One bar carries both wheels of a skateboard truck. Measure from its middle. An aluminium carrier, 178 mm wide and 18 mm thick at its ends, will be cast round it, and the bar must neither slide nor turn in there.

Outside the carrier, on each side, come a 1 mm ring, a bearing, a spacer, a second bearing and another ring, which end 115 mm from the middle. The bearings have 8 mm bores. A 5/16-24 lock nut, 8.7 mm high, closes the stack. In a landing each wheel pushes up with 2 kN, as far out as 106 mm. The ends see road spray, and any surface treatment has to survive molten aluminium. 400 a year.

The worst section is where the bar leaves the casting: 2 kN x 17 mm on a 7.94 mm journal is about 690 MPa. That calls for alloy steel. I use 42CrMo4 bar sold at 30 HRC, roughly 950 MPa tensile, turned without later hardening. The margin to yield is small, so the first ones get a proof load.

The middle keeps 9.525 mm. It tapers to the journal over 3 mm, and both tapers end 2 mm inside the casting, so the aluminium locks the bar lengthwise. A knurl near each one stops it turning.

At 251 mm long, the bar ends 1.8 mm beyond each nut. The thread is 12 mm long and starts just inside the outer bearing, so the nut can always close the stack. Ends are chamfered by 0.8 mm. The finish is blackening, since zinc would spoil in the melt; it needs oil against the spray.

The model, in OpenSCAD:

```openscad
// Axle.

$fn = 96;

HANGER_W = 178;
AXLE_D = 9.525;
AXLE_L = 251;
SHANK_L = HANGER_W - 10;  // both shoulders lie inside the casting
SHOULDER_L = 3;
AXLE_CHAMFER = 0.8;
JOURNAL_D = 7.94;

// The hanger is cast round it, and keys into a diamond knurl near each shoulder; the knurls aren't drawn
end = AXLE_L / 2;
shank = SHANK_L / 2;
r = JOURNAL_D / 2;
half = [
    [0, end],
    [r - AXLE_CHAMFER, end],
    [r, end - AXLE_CHAMFER],
    [r, shank + SHOULDER_L],
    [AXLE_D / 2, shank]
];

module axle() {
    rotate_extrude()
        polygon(concat(
            [for (p = half) [p[0], -p[1]]],
            [for (i = [len(half) - 1 : -1 : 0]) half[i]]
        ));
}

axle();
```
